A hinge between two links of a pipe robot needs a spring that folds it and so presses wheels on the pipe wall: no torque at 100° of fold, about 0.58 N m at 11.5°, and no damage at a stop 55° beyond straight. It lies round a 16 mm arbor in a 23 mm trough, between a floor at −3.5 mm and a cap face at 15 mm along the axis; its ends enter 2.1 mm holes parallel to the axis at 10.25 mm radius, 3.6 mm deep below a 0.9 mm recess in the floor and 3 mm deep in the cap, and at 100° of fold the cap's hole lies 170° anticlockwise from the floor's, seen from the cap, and moves further that way as the joint straightens. A wire guide that turns with the cap crosses the trough from 12.1 mm up, roughly opposite the cap's hole, and a 16.2 mm ring round the wires stands inside the coil from the same height. Damp may reach it, and 40 are needed a year.

From 100° to 11.5° is 88.5°, so 0.58 N m asks for 6.6 N mm per degree. Stainless wire of 2 mm, coiled on a mean radius of 9.8 mm with about 6.4 working turns, gives that, and it fits the 2.1 mm holes.

The coil is right-handed, so straightening the joint winds it up. The wire then bears 32 × 584 / (π × 2³) = 743 MPa in the pipe and about 1300 MPa at the stop. That takes 1.4310 wire of the high-strength grade (EN 10270-3 HS), stress-relieved after coiling: at 2 mm it has about 1850 MPa, and a torsion spring under steady load may use some 70% of that, 1300 MPa. The stop leaves nothing in hand, and the normal grade, with about 1700 MPa, could take a set there. Winding also shrinks the coil: at the stop its inside is still about 16.4 mm, clear of the 16 mm arbor and just clear of the 16.2 mm ring above it.

Each end turns through a 3 mm knee into a straight peg along the axis, so the spring drops in and needs no screws. The pitch is 2.05 mm, almost closed, so even at the stop the coil passes about 0.2 mm under the wire guide. All the gaps together come to 0.3 mm, far less than a peg's depth in its hole, so the coil can't shorten enough to pull a peg out.

The program draws the spring in its free shape, at 100° of fold, with the cap's peg 170° anticlockwise from the floor's. When the robot stands on a floor, the joint is at 76.4°, the spring is already wound by 23.6° and its pegs are 193.6° apart. Coiled to that shape it would give only 6.6 × 64.9 = 428 N mm, or 0.43 N m, at 11.5°.

CAD program (CadQuery, mm):

```python
"""Outer torsion spring, drawn in its free shape, as it is coiled."""

import math
import cadquery as cq

OUTER_SLACK = 100  # fold at which the spring is slack
OUTER_SPRING = (2, 2.05, 7, 1)
SPRING_R, SPRING_AT, SPRING_KNEE, SPRING_PEG = 9.8, -1.8, 3, 3.1
HUB_PEG_TURN = 90
CAP_PEG_TURN = 180


def spring_coil(fold, turns, hand):
    """Where the coil starts, a knee past the peg in the trough's floor, and how many degrees it runs at this fold."""
    knee = math.degrees(math.atan2(SPRING_KNEE, SPRING_R))
    return HUB_PEG_TURN + hand * knee, turns * 360 - fold + hand * (CAP_PEG_TURN - 180 - HUB_PEG_TURN) - 2 * knee


def torsion_spring(fold, wire, pitch, turns, hand):
    """A coil with a peg along the axle at each end."""
    start, degrees = spring_coil(fold, turns, hand)
    helix = cq.Wire.makeHelix(pitch, pitch * degrees / 360, SPRING_R, center=cq.Vector(0, 0, SPRING_AT), lefthand=hand < 0)
    coil = helix.rotate(cq.Vector(0, 0, 0), cq.Vector(0, 0, 1), start).Edges()[0]
    slope, peg = math.atan2(pitch, 2 * math.pi * SPRING_R), cq.Vector(0, 0, SPRING_PEG)
    first, last = coil.positionAt(0), coil.positionAt(1)
    tangents = [coil.tangentAt(end) for end in (0, 1)]
    knees = [(cq.Vector(t.x, t.y, 0).normalized() + cq.Vector(0, 0, math.tan(math.pi / 4 + slope / 2))) * SPRING_KNEE for t in tangents]
    low, high = first - knees[0], last + knees[1]
    path = cq.Wire.assembleEdges([
        cq.Edge.makeLine(low - peg, low),
        cq.Edge.makeTangentArc(low, peg, first),
        coil,
        cq.Edge.makeTangentArc(last, tangents[1], high),
        cq.Edge.makeLine(high, high + peg),
    ])
    return cq.Workplane("XY", origin=(low - peg).toTuple()).circle(wire / 2).sweep(path)


result = torsion_spring(OUTER_SLACK, *OUTER_SPRING)
```
